Sits on the end of a hollow motor shaft in a robot joint, carries the motor's magnet ring, and steadies a cable tube that turns slowly inside. Heights are from the brake's hub, on which it stands, in mm.
- Shaft: Ø27.96 with a flat 12.98 from the axis, ending at 5.7. Up to 2,400 rpm.
- The brake surrounds it up to 8, with a bore of Ø40.6.
- Tube bearing: 20 x 32 x 7, from 6.2 to 13.2.
- Magnet ring: bore Ø42, outside Ø56, 3 high, underside at 13.5. Its reader is 0.5 above it.
- A second ring, Ø38, turns with the tube at the same height.
- The shaft's own bearings are thin. Fitting must not press on them, and a puller must take the part off for brake service.
- 75 a year.

No press fit is allowed, so the bore is a slide fit: 28 mm with a flat at 13 mm, giving 0.02 mm of play on the radius. The flat drives the hub, and a film of silicone adhesive keeps it in place yet lets go under a puller.

The ring's seat and the bearing's seat must run true to each other, so both are turned in one chucking from C45 bar. Steel grows with heat at the same rate as the shaft and the bearing. The flatted bore is milled, and a 2 mm cutter finishes the two corners beside the flat: a 10 mm one would leave 0.11 mm there, more than the play, and the hub would not slide on.

Inside the brake the hub is 39.4 mm across, which leaves 0.6 mm all round. At 9.5 mm, 1.5 mm above the brake, it widens to a flange of 56 mm that backs the whole magnet ring and gives the puller an edge.

A collar 2 mm high centres the ring. Its inside is 38.6 mm, so the slow ring turns in it with 0.3 mm clear.

The part in OpenSCAD (millimetres):

```openscad
// Large encoder hub. z runs along the shaft from the joint's centre; the face on the brake's hub, from which the brief counts heights, is z = 56.

$fn = 96;
eps = 0.01;

PLAY = 0.02;

shaft_r = 14;
flat = 1;
steady = [20, 32, 7];
hub_h = 10;
rear_z = 36;
rear_t = 10;
brake_h = 18;
brake_flange = 4;
hub_r = 20;
post_h = 25;
ring_r = [19, 21, 28];

READER_T = 2;
ENCODER_T = 3;
ENCODER_GAP = 0.5;

brake_z = rear_z + rear_t;
board_z = brake_z + brake_flange + post_h;
ring_z = board_z - READER_T - ENCODER_GAP - ENCODER_T;
steady_z = ring_z - 0.3 - steady[2];

low = brake_z + hub_h;
flange = brake_z + brake_h + 1.5;
lip = ring_z + ENCODER_T - 1;
bore = shaft_r - flat;
race = steady[1] / 2;
inner = ring_r[0];
step = ring_r[1];
outer = ring_r[2];

edge = 0.3;      // chamfer of the small edges
foot_edge = 0.4; // chamfer around the foot
lead_in = flat + 0.3; // chamfer at the bore's mouth

module flatted_bore(z, depth) {
    translate([0, 0, z])
        linear_extrude(depth)
            difference() {
                circle(shaft_r);
                translate([shaft_r - flat, -shaft_r])
                    square([shaft_r, 2 * shaft_r]);
            }
}

module blank() {
    rotate_extrude()
        polygon([
            // the lead-in runs on into the bore
            [bore - eps, low + lead_in + eps],
            [bore + lead_in, low],
            [hub_r - 0.3 - foot_edge, low],
            [hub_r - 0.3, low + foot_edge],
            [hub_r - 0.3, flange],
            [outer - edge, flange],
            [outer, flange + edge],
            [outer, ring_z],
            [step - PLAY, ring_z],
            [step - PLAY, lip - edge],
            [step - PLAY - edge, lip],
            [inner + 0.3, lip],
            [inner + 0.3, ring_z - 0.3],
            [race + edge, ring_z - 0.3],
            [race, ring_z - 0.3 - edge],
            [race, steady_z],
            [bore - eps, steady_z]
        ]);
}

difference() {
    blank();
    flatted_bore(low - eps, steady_z - low + 2 * eps);
}
```
